Each boot of the toy has a dark window let into its instep, and this is that window. It should bulge a little, as on a vehicle.

The instep slopes at 34 degrees. Take the datum at the middle of the opening's front edge, in the plane of the slope; the boot's outer skin stands about 1.2 above it there. The opening is 23.9 long; its front edge is 25 wide with corners of 2.5, and it widens to 33 at 14 mm. The boot's wall is 1.3 thick and curves down toward both sides. The boot is made in two halves that meet on the opening's centreline and close round the window. Inside, two cross ribs stand 5.7 under the datum plane, at 4 to 7 and 19 to 22 mm from the front edge. Their draft thickens them toward the boot's sides, so that near the sides of the opening they stand about 5.56 under it.

No walking load passes through it, but a child may pull at it with 67 N, and boxes get dropped. We need 400,000 a year.

Since the boot closes round it, the window needs no glue or screw. A flange stands 1.2 past the opening, behind the boot's wall. Only along the rear half of each side, where the wall curves down to the flange's foot, does it thin out and reach about 0.5. Over the other 85 mm or so of edge a pull of 67 N presses with only 0.7 MPa. The flange's foot lies 5.5 under the datum plane. At the sides, where it crosses the two ribs, it is about 0.06 above them, and they stop the window from being pushed in.

The visible part follows the curve of the instep, stands 0.9 proud of it and fills the opening with 0.15 of play at its foot and 0.2 at the face. In the middle a bulge with sides at 25 degrees rises to 2.0. The back is hollowed to match, which leaves a wall of about 1.5 behind the glossy face. The flange's rim is cored as well: solid, it would be 2.9 thick and up to 5 deep along the front and rear, nearly twice the wall, and could draw sink marks into the face's edge. The core enters from the rim's foot and goes out to 0.3 inside the opening's outline and up to 2.9 under the boot's outer skin, which leaves about 1.5 there too.

Polycarbonate, tinted in the granules, takes knocks better than acrylic. It is injection moulded, parted and gated at the foot of the flange, where the boot hides the mark.

The model, in FreeCAD:

```python
"""Toe window."""

import math
import FreeCAD as App
import Part
from FreeCAD import Vector

FRONT = -1
S = "smooth"  # marks an outline point that a curve runs through; a number in its place is a corner radius
WALL = 1.3
DRAFT = 1.0
GAP = 0.15
FAR = 60
BOOT_ROWS = [(2, -51, 29, 22.3, 3.8), (9, -51, 29, 22.3, 3.8), (17, -49.5, 28.5, 21.6, 3.8), (23, -43.5, 26.3, 20.4, 3.7), (28, -34.5, 23.2, 19.2, 3.6), (33, -25, 19, 17.5, 3.3),
             (38, -20, 14.5, 14.8, 2.7), (42, -16.5, 11, 12.6, 2.3), (45, -14, 8.5, 10.8, 2.2)]
SOLE_Z = 2
TOE_AT, TOE_SLOPE, TOE_SEAT, TOE_BULGE = (-46, 19.5), 34, 5.5, (2, 25)  # the bulge: height over the instep, slope of its sides
TOE_WINDOW = [(0, -0.2, 0), (12.5, 0, 2.5), (15.5, 7, S), (16.5, 14, S), (15.6, 23.5, 2.8), (0, 23.7, 0)]


def both(half):
    """A symmetric outline from its half, which starts and ends on x = 0."""
    return half + [(-x, z, mark) for x, z, mark in half[-2:0:-1]]


def rect(x0, x1, z0, z1):
    return [(x0, z0, 0), (x1, z0, 0), (x1, z1, 0), (x0, z1, 0)]


def outline(points, grow=0.0, y=0.0):
    """The closed wire through (x, z) points in the plane at y, grown outward."""
    n = len(points)
    at = [Vector(p[0], y, p[1]) for p in points]
    turn = math.copysign(1, sum(at[i - 1].x * at[i].z - at[i].x * at[i - 1].z for i in range(n)))
    ways = [(at[(i + 1) % n] - at[i]).normalize() for i in range(n)]
    outs = [Vector(w.z, 0, -w.x) * turn for w in ways]
    at = [p + (outs[i - 1] + outs[i]) * (grow / (1 + outs[i - 1].dot(outs[i]))) for i, p in enumerate(at)]
    edges, run = [], []
    for i in [*range(n), 0]:
        mark = points[i][2]
        if mark == S:
            run.append(at[i])
            continue
        a, b = ways[i - 1], ways[i]
        radius = mark and max(mark + grow * math.copysign(1, outs[i].dot(a)), 0.3)
        half = math.acos(max(-1, min(1, a.dot(b)))) / 2
        enter, leave = at[i] - a * (radius * math.tan(half)), at[i] + b * (radius * math.tan(half))
        if run:
            if len(run) > 1:
                curve = Part.BSplineCurve()
                curve.interpolate(run + [enter])
            else:
                curve = Part.LineSegment(run[0], enter)
            edges.append(curve.toShape())
            if radius:
                middle = at[i] + (b - a).normalize() * (radius / math.cos(half) - radius)
                edges.append(Part.Arc(enter, middle, leave).toShape())
        run = [leave]
    return Part.Wire(edges)


def straight(edge):
    return edge.Length - (edge.Vertexes[-1].Point - edge.Vertexes[0].Point).Length < 1e-7


def prism(points, y0, y1, grow=0.0, draft=0.0):
    """An outline drawn from y0 to y1; with draft it narrows on the way."""
    ends = [outline(points, grow, y0), outline(points, grow - abs(y1 - y0) * math.tan(math.radians(draft)), y1)]
    walls = Part.makeLoft(ends, True, True).Faces
    flat = Part.Compound([Part.Face(f.OuterWire) if all(straight(e) for e in f.Edges) else f for f in walls])
    flat.sewShape()
    return Part.Solid(flat.Shells[0])


def between(z0, z1, side, depth=FAR):
    """The room on that side between two heights, with draft."""
    return prism(rect(-200, 200, z0, z1), 0, side * depth, draft=DRAFT)


def spline(points, ways):
    """The cubic curve through points at whole parameters, with the given derivatives at its two ends."""
    n = len(points)
    poles = [points[0], points[0] + ways[0] * (1 / 3), *points[1:-1], points[-1] - ways[1] * (1 / 3), points[-1]]
    for _ in range(40):  # settles the inner poles, each sweep at least halves what is left
        for k in range(2, n):
            before, after = 1 / 4 if k == 2 else 1 / 6, 1 / 4 if k == n - 1 else 1 / 6
            poles[k] = (points[k - 1] - poles[k - 1] * before - poles[k + 1] * after) * (1 / (1 - before - after))
    curve = Part.BSplineCurve()
    curve.buildFromPolesMultsKnots(poles, [4] + [1] * (n - 2) + [4], [float(k) for k in range(n)], False, 3)
    return curve.toShape()


def section(z, x0, x1, depth, n, slope, side):
    """Half a superellipse at height z, leaning in from the parting by slope; it starts a little past the parting."""
    past, x, half = 0.4, (x0 + x1) / 2, (x1 - x0) / 2
    lean, turns = min(slope * depth, 0.5 * half), [k * math.pi / 400 for k in range(401)]
    rise = [math.sin(t) ** (2 / n) if 0 < k < 400 else 0 for k, t in enumerate(turns)]
    fine = [Vector(x + (half - lean * r) * math.copysign(abs(math.cos(t)) ** (2 / n), math.cos(t)), side * ((depth + past) * r - past), z) for t, r in zip(turns, rise)]
    run = [0]
    for a, b in zip(fine, fine[1:]):
        run.append(run[-1] + (b - a).Length)
    points, i = [fine[0]], 0
    for k in range(1, 16):
        s = run[-1] * k / 16
        while run[i + 1] <= s:
            i += 1
        points.append(fine[i] + (fine[i + 1] - fine[i]) * ((s - run[i]) / (run[i + 1] - run[i])))
    points.append(fine[-1])
    ways = [Vector(-lean, way * side * depth, 0).normalize() * (run[-1] / 16) for way in (1, -1)]
    return Part.Wire([spline(points, ways), Part.LineSegment(fine[-1], fine[0]).toShape()])


def even(rows, grow, count=22):
    """Rows at even steps on curves that never overshoot the given ones, moved outward by grow."""
    steps = [math.hypot(b[0] - a[0], max(abs(v - u) for u, v in zip(a[1:4], b[1:4]))) for a, b in zip(rows, rows[1:])]
    rates = [[(v - u) / h for u, v in zip(a, b)] for a, b, h in zip(rows, rows[1:], steps)]
    slopes = [rates[0], *([2 * p * q / (p + q) if p * q > 0 else 0 for p, q in zip(a, b)] for a, b in zip(rates, rates[1:])), rates[-1]]
    fine = []
    for i in range(count):
        s, k = i * sum(steps) / (count - 1), 0
        while k < len(steps) - 1 and s > steps[k]:
            s, k = s - steps[k], k + 1
        t, h = s / steps[k], steps[k]
        fine.append([(1 + 2 * t) * (1 - t) ** 2 * a + t * (1 - t) ** 2 * h * p + t * t * (3 - 2 * t) * b + t * t * (t - 1) * h * q for a, b, p, q in zip(rows[k], rows[k + 1], slopes[k], slopes[k + 1])])
    out = []
    for i, row in enumerate(fine):
        a, b = fine[max(i - 1, 0)], fine[min(i + 1, count - 1)]
        flare = [way * (b[j] - a[j]) / (b[0] - a[0]) for j, way in ((1, -1), (2, 1), (3, 1))]
        mean = sum(flare) / 3
        lift = -mean / math.hypot(1, mean)
        wider = [grow * (math.hypot(1, f) + f * lift) for f in flare]
        out.append((row[0] + grow * lift, row[1] - wider[0], row[2] + wider[1], row[3] + wider[2], row[4], min(math.hypot(1, max(map(abs, flare[:2]))), 4)))
    return out


def skin(rows, side, grow=0.0, floor=-50, roof=300, draft=1.5):
    """The solid half on that side of a body lofted along Z through rows (z, x0, x1, depth, n), between a drafted floor and roof."""
    sections = [section(*r[:5], math.tan(math.radians(draft)) * r[5], side) for r in even(rows, grow)]
    loft = Part.makeLoft(sections, True, False, False, 8)
    return loft.common(between(floor, roof, side))


def mirrored(shape):
    return [shape, shape.mirror(Vector(0, 0, 0), Vector(1, 0, 0))]


TOE_PLANE = App.Placement(Vector(TOE_AT[0], 0, TOE_AT[1]),
                          App.Rotation(Vector(0, 1, 0), 90 - TOE_SLOPE) * App.Rotation(Vector(0, 0, 1), -90))  # the toe window's own frame: -Y points out of the instep


def boot_skin(side, grow=0.0):
    return skin(BOOT_ROWS, side, grow, floor=SOLE_Z + 1.8 + 0.05 * grow, roof=42 + min(grow, 0))


def instep(grow, outline_grow, under, over=-12, draft=0.5):
    """The boot's skin, grown, within the toe window's outline, in the window's own frame."""
    boot = boot_skin(FRONT, grow).transformed(TOE_PLANE.inverse().toMatrix())
    half = boot.common(prism(both(TOE_WINDOW), under, over, outline_grow, draft))
    return mirrored(half)


right, left = instep(0.9, -GAP, TOE_SEAT - 0.3)
part = right.fuse(left)
part = part.fuse(instep(TOE_BULGE[0], -0.6, 2.5, -4.5, TOE_BULGE[1]))
part = part.fuse(instep(-WALL - 0.1, 1.2, TOE_SEAT))  # the flange behind the instep
part = part.cut(instep(-0.7, -1.7, TOE_SEAT + 1))
part = part.cut(instep(TOE_BULGE[0] - 1.5, -4, TOE_SEAT + 1))
part = part.cut(instep(-WALL - 1.6, -0.3, TOE_SEAT + 1))  # cores the flange's rim, so that it draws no sink marks into the face

result = part
Part.show(result)
```
